Two 50 x 65 x 7 mm bearings carry a hollow steel shaft, 50.02 mm in diameter, that turns a cutting tool at up to 750 rpm. Their facing sides are 49 mm apart. A lock nut draws the two inner rings toward each other, and this part must pass that clamp, for which allow 10 kN, from ring to ring so that the balls don't carry it. The inner rings measure 54.8 mm over their shoulders, where the seals begin, and the housing bore around them is 65 mm. 400 a year.

It is a plain sleeve in compression, so the end faces matter most: if they aren't parallel, they tilt the bearings. Turning gives square faces and an exact 49 mm length.

The bore is 50.2 mm, which slides over the shaft with 0.18 mm of play. The outside is 54.5 mm, just under the rings' 54.8 mm shoulders, so the sleeve bears on as much of the ring as it can and never rubs a seal. Chamfers of 0.3 mm at the outer edges keep burrs off the faces.

Behind those chamfers each end face has about 300 mm². At 10 kN that is 33 MPa, far below the yield of 6061-T6, so there is no need for steel, and the turning head stays lighter.

CAD program (build123d, mm):

```python
"""Inner spacer."""

from build123d import *

HOLDER_H = 70
SOCKET_BEARING = (50, 65, 7)
SOCKET_LIP = 4
WAVE_H = 3
NUT_SEAT = WAVE_H - HOLDER_H


def turned(profile, mode=Mode.ADD):
    """A profile of (diameter, z), revolved about z."""
    with BuildSketch(Plane.XZ) as outline:
        Polygon(*[(d / 2, z) for d, z in profile], align=None)
    revolve(outline.sketch, Axis.Z, mode=mode)


bore, outer, long = SOCKET_BEARING[0] + 0.2, SOCKET_BEARING[0] + 4.5, -NUT_SEAT - SOCKET_LIP - 2 * SOCKET_BEARING[2]
with BuildPart() as spacer:
    turned([(bore, 0), (outer - 0.6, 0), (outer, 0.3), (outer, long - 0.3), (outer - 0.6, long), (bore, long)])

result = spacer.part
```
